Two 8 mm air hoses loop over the elbow of a robot and must not sag onto the motors behind it. We need a support that stands on a 6 mm plate, held by two M5 screws from below, 32 mm apart in the direction of the hoses; the hoses cross 66 mm to one side of the screws and must stay at least 170 mm above the plate while they slide to and fro. Allow for 50 N when a hose snags, in a dusty, splashed hall, for 400 robots a year.

A hook bent from one strip is enough: a foot, an upright and a shelf under the hoses. I cut it from 6 mm S235, so that the M5 threads can go straight into the foot and the screws need no nuts.

The upright rises on the side of the screws away from the hoses. Two 45° bends turn the strip back over the foot, and the shelf's top lies about 173 mm above the plate. It reaches about 120 mm past the screws, so the hoses lie near its middle and have room to wander.

The strip is 60 mm wide and narrows to 28 at the tip. The upright has a 28 mm hole and the tip an 8 mm one. At the large hole 32 mm of width is left. There 50 N at a lever of about 97 mm gives 26 MPa with the rounded edges counted, far from bending the strip for good. Black paint covers the cut edges and keeps off rust. It does not blunt them, though: the hoses slide across the shelf's two long edges, which would chafe through the hoses in time if they were left square. So the upper side of both edges has a 2 mm radius, smoothed ahead of painting. The radius runs on round the strip's whole outline on that side, so it is milled on the flat blank in one pass and has no end for a hose to catch on.

The part in build123d (millimetres):

```python
"""Long hose guide."""

import math
from typing import NamedTuple
from build123d import *

class Sheet(NamedTuple):
    """A flat blank. Holes and taps: (x, y, d); bends: (heading, distance from the origin, angle), from the middle out."""

    t: float
    outline: list
    holes: list = []
    taps: list = []
    bends: list = []
    windows: list = []


def polar(r, angle, centre=(0, 0)):
    return centre[0] + r * math.cos(math.radians(angle)), centre[1] + r * math.sin(math.radians(angle))


def grid(us, vs):
    return [(u, v) for u in us for v in vs]


def both(half, centre=0):
    return centre - half, centre + half


def oblong(u, v, r=0):
    return [(u[0], v[0], r), (u[1], v[0], r), (u[1], v[1], r), (u[0], v[1], r)]


def mirrored(half):
    """An outline from its half, mirrored in the second coordinate."""
    return half + [(p[0], -p[1], *p[2:]) for p in half[::-1]]


def sized(points, d):
    return [(*p, d) for p in points]


BEND_RADIUS, BEND_K = 1.5, 0.43  # of the thickness
GUIDE_SCREWS = grid([0], both(16))
HOSE_EDGE = 2  # radius of the edges that the hoses slide across
LONG_GUIDE, SHORT_GUIDE = [Sheet(6, mirrored([(-12, -30, 4), (225, -30, 10), (end, -14, 6)]), [(72, 0, 28), (end - 12, 0, 8)], sized(GUIDE_SCREWS, 5), [(0, 28, 90), (0, 168, 45), (0, 200, 45)]) for end in (330, 262)]


def corners(outline):
    """For each corner (u, v, radius): where its rounding starts and ends, and the radius, positive in a left turn."""
    out = []
    for before, here, after in zip(outline[-1:] + outline[:-1], outline, outline[1:] + outline[:1]):
        at, radius = Vector(here[:2]), here[2] if len(here) > 2 else 0
        come, go = (at - Vector(before[:2])).normalized(), (Vector(after[:2]) - at).normalized()
        swing = math.atan2(come.cross(go).Z, come.dot(go))
        back = radius * math.tan(abs(swing) / 2)
        out.append((at - come * back, at + go * back, math.copysign(radius, swing)))
    return out


def figure(outline):
    turns = corners(outline)
    with BuildSketch() as sketch:
        with BuildLine():
            for (start, end, radius), (following, _, _) in zip(turns, turns[1:] + turns[:1]):
                if radius:
                    RadiusArc(start, end, -radius)
                Line(end, following)
        make_face()
    return sketch.sketch.face()


def allowance(sheet, angle):
    return math.radians(abs(angle)) * (BEND_RADIUS + BEND_K) * sheet.t


def fold(sheet, x, y):
    """What the bends do to the flat at that point."""
    place = Location()
    for heading, at, angle in sheet.bends:
        if Vector(x, y).dot(Vector(polar(1, heading))) > at + 1e-6:
            half, pivot = allowance(sheet, angle) / 2, sheet.t * (1 + BEND_RADIUS if angle > 0 else -BEND_RADIUS)
            place *= Rot(0, 0, heading) * Pos(at - half, 0, pivot) * Rot(0, -angle, 0) * Pos(-at - half, 0, -pivot) * Rot(0, 0, -heading)
    return place


sheet = LONG_GUIDE
far = 2000

with BuildSketch() as flat:
    add(figure(sheet.outline))
    for window in sheet.windows:
        add(figure(window), mode=Mode.SUBTRACT)
    for x, y, d, *_ in sheet.holes + sheet.taps:
        with Locations((x, y)):
            Circle(d / 2, mode=Mode.SUBTRACT)
zones = [Rot(0, 0, heading) * figure(oblong(both(allowance(sheet, angle) / 2, at), both(far))) for heading, at, angle in sheet.bends]
with BuildPart() as part:
    for leg in (flat.sketch - zones if zones else flat.sketch).faces():
        extrude(fold(sheet, leg.center().X, leg.center().Y) * leg, sheet.t, dir=Plane(fold(sheet, leg.center().X, leg.center().Y)).z_dir)
    for zone, (heading, at, angle) in zip(zones, sheet.bends):
        hinge = Axis((0, 0, sheet.t * (1 + BEND_RADIUS if angle > 0 else -BEND_RADIUS)), (0, -angle, 0))
        for strip in (flat.sketch & zone).faces():
            ys = [v.Y for v in (Rot(0, 0, -heading) * strip).vertices()]
            place = fold(sheet, *polar(sum(ys) / len(ys), heading + 90, polar(at, heading))) * Rot(0, 0, heading) * Pos(at - allowance(sheet, angle) / 2, 0, 0)
            revolve(place * (Plane.YZ * figure(oblong((min(ys), max(ys)), (0, sheet.t)))), hinge.located(place), abs(angle))
    shelf = part.faces().sort_by(Axis.Z)[-1]
    fillet(shelf.outer_wire().edges().sort_by(Axis.X)[:-1], HOSE_EDGE)  # all but the line of the last bend; it runs on round the outline of this side

result = part.part
```
